- Holds a calf cuff on the shank tube of a leg exoskeleton.
- Tube: 6061-T6, 35 mm outside. Its axis is the datum.
- Cuff: 4 mm sheet, 80 mm tall, with a flat face 23.5 mm from the axis. The flat reaches from 14 mm in front of the tube's line to 50 mm behind it, and is turned 18 degrees from straight fore and aft, its rear end inboard.
- The calf pushes the cuff backwards with 575 N, along a line 89 mm inboard of the axis.
- The cuff must come off for a new pad; the mount itself may stay for good.
- The calf lies against the cuff's inside, under 8 mm of foam.
- Dry, indoors; 20 a year.

A round tube and a flat cuff need a saddle between them. I mill a right-angled vee into 6061-T6 flat bar. It touches the tube along two lines, whatever the tube's tolerance, and leaves both flanks open for a long weld. It runs the cuff's full 80 mm and is 31 mm wide. The web under the tube is 5.5 mm, which leaves a gap of 0.5 mm, so the tube never rocks on it. The push levers the cuff about the mount's rear edge and pulls on the screws, so the three M4 threads sit 7 mm forward of the middle, 22.5 mm from that edge. Each then takes about 530 N. They are tapped right through before welding, while the tube isn't in the way, and spot-faced where they cut the vee's flank.

The model, in CadQuery:

```python
"""Ankle mount. The cuff's flat face is z = 0; the tube's axis runs along y at z = 23.5, and x points backwards along the flat."""

import math
import cadquery as cq

TUBE_D = 35
CUFF_HEIGHT, CUFF_BOLTS = 80, 3  # bolts: how many hold it
MOUNT_W, MOUNT_T, MOUNT_GAP, MOUNT_LEG, MOUNT_BOLTS_AT = 31, 6, 0.5, 1.5, -7  # the cuff bears on the mount's rear edge, and pulls on the screws
SPOT_FACE = 6
M4_D = 4
VEE_APEX = MOUNT_T - TUBE_D / 2 * (math.sqrt(2) - 1)  # of the right-angled seat that touches the tube, above the cuff
MOUNT_WEB, MOUNT_H = MOUNT_T - MOUNT_GAP, VEE_APEX + MOUNT_W / 2 - MOUNT_LEG


def mount_bolts(height, bolts):
    return [(MOUNT_BOLTS_AT, height * ((k + 0.5) / bolts - 0.5)) for k in range(bolts)]


floor, mouth_w = MOUNT_WEB - VEE_APEX, MOUNT_W / 2 - MOUNT_LEG
mount = (
    cq.Workplane("XZ")
    .polyline([
        (-MOUNT_W / 2, 0), (MOUNT_W / 2, 0), (MOUNT_W / 2, MOUNT_H), (mouth_w, MOUNT_H),
        (floor, MOUNT_WEB), (-floor, MOUNT_WEB), (-mouth_w, MOUNT_H), (-MOUNT_W / 2, MOUNT_H),
    ])
    .close()
    .extrude(CUFF_HEIGHT / 2, both=True)
    .copyWorkplane(cq.Workplane("XY", origin=(0, 0, MOUNT_H)))
    .pushPoints(mount_bolts(CUFF_HEIGHT, CUFF_BOLTS))
    .cboreHole(M4_D, SPOT_FACE, MOUNT_H - MOUNT_WEB)
)

result = mount
```
